We need a terminal for the installer's earth wire inside a motor starter. The wire is copper, 14 to 6 AWG, and arrives from below. The lug sits on a 2 mm aluminium panel, under one M4 screw with a 10.5 mm toothed washer and a 7 mm hexagon head. Take that screw's axis at the panel's face as datum.

The wire must be clamped with a screwdriver from the front, and the clamping force must not bear on the panel. The earth path through the lug should conduct at least as well as the largest wire, which has 13.3 mm² of copper. The box is sealed, but its air can be damp. Each starter has one lug, so 4,000 are needed a year.

One L-shaped section does both jobs: a 3 mm tang for the panel screw and a 14 mm high block for the wire. Since the section is constant, it is extruded, sawn into 13 mm pieces, then drilled and tapped.

The 6.5 mm wire hole runs through the 12 mm long block. Below it 3.25 mm of solid metal takes the clamping force, so the panel does not. The M6 thread above has 14 − 9.75 = 4.25 mm of metal, about four turns. Its axis lies 15 mm below the panel screw, and the block starts 9 mm away, which leaves 3.75 mm beside the 10.5 mm washer. Both screws face the front.

Between the block and the screw the tang's section is 13 × 3 = 39 mm². At roughly 43% of copper's conductivity, 6061 makes that worth 17 mm² of copper, more than the largest wire. At the screw's 4.5 mm hole only (13 − 4.5) × 3 = 25.5 mm² is left, worth 11 mm², but about half the current has passed into the panel by then, and the other half needs only 13.3 / 2 = 6.7 mm². Tin plating keeps bare aluminium away from the copper, where damp would corrode the joint.

CAD program (CadQuery, mm):

```python
"""Ground lug."""

import cadquery as cq

LUG_W, LUG_H, LUG_TANG, LUG_REACH = 13, 14, 3, 15
LUG_WIRE_D = 6.5
LUG_WIRE_Z = 6.5
LUG_PROFILE = [(5, 0), (5, LUG_TANG), (-9, LUG_TANG), (-9, LUG_H), (-21, LUG_H), (-21, 0)]


def bore(d, z0, z1, at=(0, 0)):
    return cq.Workplane("XY", origin=(*at, z0)).circle(d / 2).extrude(z1 - z0)


wire_hole = (
    cq.Workplane("XZ", origin=(0, -LUG_REACH, LUG_WIRE_Z))
    .circle(LUG_WIRE_D / 2)
    .extrude(12 / 2, both=True)
)

result = (
    cq.Workplane("YZ")
    .polyline(LUG_PROFILE)
    .close()
    .extrude(LUG_W / 2, both=True)
    .cut(bore(4.5, 0, LUG_TANG))
    .cut(wire_hole)
    .cut(bore(6, LUG_WIRE_Z, LUG_H, (0, -LUG_REACH)))
)
```
